We hold a 64 mm wide mounting plate down on a flat base plate by its two long edges, with two clamps per side. Please design the clamp.

Take the plate's edge and the base's surface as zero. The mounting plate has a foot 3.5 mm thick along its edge. Above the foot is a groove 3.5 mm high and 3 mm deep. The base has M3 threads 6.5 mm outside the edge, in pairs 25 mm apart, with the next pair 25 mm further on. The base ends 10.5 mm outside the edge. Another part moves past at 13.5 mm above the base, so stay below that, screws included.

If the machine jams, each clamp has to resist about 300 N of lift. Centring rings take the sideways forces. At four per machine we need 600 a year.

A clamp that lay flat on the base would press there and not on the plate. This one stands on a heel only 1.5 mm wide and 0.3 mm high along its outer edge, so the screws tip it and draw its nose onto the foot.

The screws sit 7.75 mm from the middle of the nose's contact and 3.25 mm from the heel, so the nose gets 3.25 / 11 = 30% of their force. With about 2 kN in each M3 screw that makes 1.2 kN per clamp, against 300 N of lift.

The nose is 3 mm thick in the 3.5 mm groove and covers 2.5 mm of the foot. Its root sees 1,200 x 1.55 / (39 x 3² / 6) = 32 MPa, which suits 6061. The clamp is 39 mm long and 8 mm high, and counterbores 3.2 mm deep sink the heads. It is milled from flat bar and painted.

CAD program (build123d, mm):

```python
"""Plate clamp. Stands on its heel, so that its screws draw the nose down on the foot of the mounting plate.

Height zero is the base's surface. Across the clamp, zero is the line of its screws, so the mounting plate's edge lies at -6.5.
The tables Y and Z and the places near the end belong to the whole machine; the clamp takes only Z.plate (the mounting plate) and Z.plate_foot from them."""

import math
from collections import namedtuple
from types import SimpleNamespace
from build123d import *

Y = SimpleNamespace(
    name="Y", number=1,
    length=631, width=90, base=-20, top=19, rib_top=20,
    near=80.5, travel=470, at=304,                      # carriage centre: at the first limit, its travel, as it stands
    foot=4.6, groove=3.4, groove_depth=3.5,
    gap_in=23, gap_out=32, cover=3,
    floor=-16, trough=17, seat=-10, wall=39, boss=(35, 11),   # inside of the frame
    corner=(38.5, 15), corner_screw=(4, 30),
    drive_block=26.5, drive_corner=20,
    far_block=28, far_pad=22, far_corner=21, notch=(34, 10.5),
    rail=(9, 6.5, 620), rail_pitch=20, rail_screw=(3, 8), rail_bore=(6, 3.5), rail_hole=3.5,   # size 9 miniature rail
    guide_class="H", dowel_zone=0.07,                   # accuracy of rails and blocks; position of the end blocks' dowels
    runner=(40, 20, 8), runner_at=49.5, runner_holes=(16, 15),
    runner_thread=3, wing_screw=(3, 8), deck_screw=(3, 14), deck_bore=7.5,
    keel=15.3, wing=(38, 5.3), channel=9, deck=15.3, rib=35, gallery_z=12,      # carriage
    screw=12, lead=10, journal=8, stub=6, tail=6, fine_pitch=1, nut=(24, 36),   # ball screw
    nut_end=1,                                          # nut toward the floating bearing, to shorten the span that is held least
    ring=(26, 18, 7), bearing_ring=(26, 18, 7), locknut=(14, 6.5), collar=12,
    fixed=(8, 22, 7, 12.5), fixed_count=2, fixed_at=3.5,
    fixed_name="angular contact ball bearing 708, of a matched pair, back to back, light preload",   # C0 1.5 kN against P0 0.65 kN at peak thrust
    floating=(6, 15, 5, 8.9), floating_name="696", clip=(5, 11),
    buffer=(10, 9), buffer_at=(17.5, 7),
    bridge=(-8.5, -12.5), bar_screw=8.5,                                        # heights at the strip clamps
    guide_r=4, guide_web=2,
    plate=(106, 90, 16), slots=(-33.5, -8.5, 8.5, 33.5), plate_foot=4.5, grease_z=4.5, nipple_y=0,
    plate_screw=(4, 16), plate_screw_x=20, plate_bore=(8.5, 7.5), plate_plug=5,
    bell=52, bell_side=35, bell_flange=10, bell_sole=(44, 38), bell_blend=3,
    pilot=28, bell_holes=(13, 13),
    housing=73, earth_way=(1, 0, 0),                    # this motor's earth terminal points down
)
Z = SimpleNamespace(
    name="Z", number=2,
    length=378, width=70, base=-16, top=15, rib_top=16,
    near=54.5, travel=265, at=193,
    foot=3.2, groove=3.2, groove_depth=3,
    gap_in=17, gap_out=24, cover=2.5,
    floor=-11.5, trough=12, seat=-8, wall=30, boss=(26, 8),                     # inside of the frame
    corner=(29, 11.5), corner_screw=(3, 25),
    drive_block=22, drive_corner=17,
    far_block=22, far_pad=16.5, far_corner=16, notch=(25.5, 8),
    rail=(7, 4.8, 370), rail_pitch=15, rail_screw=(2, 6), rail_bore=(4.2, 2.3), rail_hole=2.4,   # size 7 miniature rail
    guide_class="P", dowel_zone=0.05,                   # closer, since this nut comes up to the fixed bearing
    runner=(31, 17, 6.5), runner_at=27, runner_holes=(13, 12),
    runner_thread=2.5, wing_screw=(2, 6), deck_screw=(2, 12), deck_bore=5.5,
    keel=10.8, wing=(29, 3.8), channel=6.5, deck=12, rib=24, gallery_z=9,       # carriage
    screw=8, lead=5, journal=6, stub=5, tail=5, fine_pitch=0.75, nut=(16, 28),  # ball screw
    nut_end=-1,                                         # nut toward the motor: the weight bears on the solid shoulder
    ring=(18, 12.5, 7), bearing_ring=(22, 16, 5.5), locknut=(12, 5), collar=9.5,
    fixed=(6, 19, 12, 12), fixed_count=1, fixed_at=2.5,
    fixed_name="double-row 60 degree screw support ball bearing ZKLN0619-2Z",   # C0a 6.1 kN against 1.58 kN of peak thrust
    floating=(5, 11, 5, 6.9), floating_name="685", clip=(4, 9),
    buffer=(8, 8), buffer_at=(12.5, 7),
    bridge=(-6.5, -9.5), bar_screw=7.5,                                         # heights at the strip clamps
    guide_r=3.5, guide_web=1.5,
    plate=(98, 64, 12.5), slots=(-8.5, 8.5), plate_foot=3.5, grease_z=3,
    nipple_y=-15.5,                                     # toward the plugs, whose holes let a deburring tool reach the crossings
    plate_screw=(3, 12), plate_screw_x=20.5, plate_bore=(6, 6), plate_plug=3,
    bell=47, bell_side=30, bell_flange=7, bell_sole=(36, 30), bell_blend=2,
    pilot=26, bell_holes=(11, 11),
    housing=95, earth_way=(0, 1, 0),
)
LEAD_IN = 0.5
PITCH = {2: 0.4, 2.5: 0.45, 3: 0.5, 4: 0.7, 5: 0.8, 12: 1, 18: 1, 22: 1, 26: 1}
CLEAR = {2: 2.4, 2.5: 2.9, 3: 3.4, 4: 4.5}
JOIN_W = 85
JOIN_T = 12
JOIN_RISE = 6
CLAMP_L, CLAMP_H, CLAMP_ROW, CLAMP_PITCH, CLAMP_SCREW, CLAMP_BORE = 39, 8, 38.5, 25, (3, 12), (6, 3.2)
CLAMP_NOSE, CLAMP_GAP = (2.5, 3), 0.3
PX = (1, 0, 0)
PY = (0, 1, 0)
NY = (0, -1, 0)
NZ = (0, 0, -1)
SIDES = (1, -1)
Holes = namedtuple("Holes", "name kind points way d depth core", defaults=(None,))


def outline(corners):
    """A face from corners (u, v), or (u, v, radius) where they are rounded."""
    with BuildSketch() as face:
        Polygon(*[c[:2] for c in corners], align=None)
        for r in sorted({c[2] for c in corners if len(c) > 2}):
            spots = [c[:2] for c in corners if c[2:] == (r,)]
            fillet([v for v in face.vertices() if any(math.dist((v.X, v.Y), s) < 1e-4 for s in spots)], r)
    return face.sketch


def mouths(holes, sunk=0.0):
    """A place on each hole's axis, so far below its mouth, with Z pointing out of it."""
    return [Plane(Vector(p) + Vector(holes.way) * sunk, z_dir=-Vector(holes.way)).location for p in holes.points]


def pilot_hole(holes):
    """Diameter and depth of what the twist drill leaves."""
    if holes.kind == "tap":
        return holes.d - PITCH[holes.d], holes.core or holes.depth + 3 * PITCH[holes.d]
    return (holes.d - 0.2, holes.core or holes.depth + 1) if holes.kind == "ream" else (holes.d, holes.depth)


def drill(*sets):
    """Cuts these holes in the part that is being built."""
    for holes in sets:
        r, (core, deep) = holes.d / 2, pilot_hole(holes)
        wall = [(r + LEAD_IN, 0), (r, -LEAD_IN)] if holes.kind == "seat" else [(r, 0)]
        wall += [(r, -holes.depth)] + ([(core / 2, -holes.depth), (core / 2, -deep)] if deep > holes.depth else [])
        point = 0 if holes.kind in ("flat", "seat") or core > 12 else 0.3 * core
        tool = revolve(Plane.YZ * outline([(0, 0), *wall, (0, -deep - point)]), Axis.Z, mode=Mode.PRIVATE)
        with Locations(*mouths(holes)):
            add(tool, mode=Mode.SUBTRACT)


def block(x, y, z, mode=Mode.ADD):
    """A box between two values on each axis, in the part that is being built."""
    with Locations(tuple(sum(span) / 2 for span in (x, y, z))):
        Box(*(abs(span[1] - span[0]) for span in (x, y, z)), mode=mode)


CLAMP_BACK, CLAMP_FACE, CLAMP_TIP = (x - CLAMP_ROW for x in (JOIN_W / 2, Z.plate[1] / 2 + CLAMP_GAP, Z.plate[1] / 2 - CLAMP_NOSE[0]))
CLAMP_HEEL = CLAMP_BACK - 1.5
CLAMP_POINTS = [(s * CLAMP_PITCH / 2, 0, CLAMP_H) for s in SIDES]
CLAMP = SimpleNamespace(screws=Holes("screws", "drill", CLAMP_POINTS, NZ, CLEAR[CLAMP_SCREW[0]], CLAMP_H),
                        heads=Holes("counterbores", "flat", CLAMP_POINTS, NZ, *CLAMP_BORE))
Z_PLANE = Y.rib_top - Y.base + Y.plate[2] + JOIN_T + Z.plate[2] + Z.rib_top   # 96.5 from the wall
AXIS_HEIGHT = Z.length - Z.at + Z.far_block - JOIN_RISE                       # the tool face is the lowest point
Y.place = Plane((0, Y.base, AXIS_HEIGHT), x_dir=PX, z_dir=NY).location
Z.place = Plane((Y.at, -Z_PLANE, AXIS_HEIGHT + JOIN_RISE + Z.at), x_dir=NZ, z_dir=PY).location

along = (-CLAMP_L / 2, CLAMP_L / 2)
with BuildPart() as part:
    block(along, (CLAMP_FACE, CLAMP_BACK), (CLAMP_GAP, CLAMP_H))
    block(along, (CLAMP_HEEL, CLAMP_BACK), (0, CLAMP_GAP))
    block(along, (CLAMP_TIP, CLAMP_FACE), (Z.plate_foot, Z.plate_foot + CLAMP_NOSE[1]))
    drill(CLAMP.screws, CLAMP.heads)

result = part.part
```
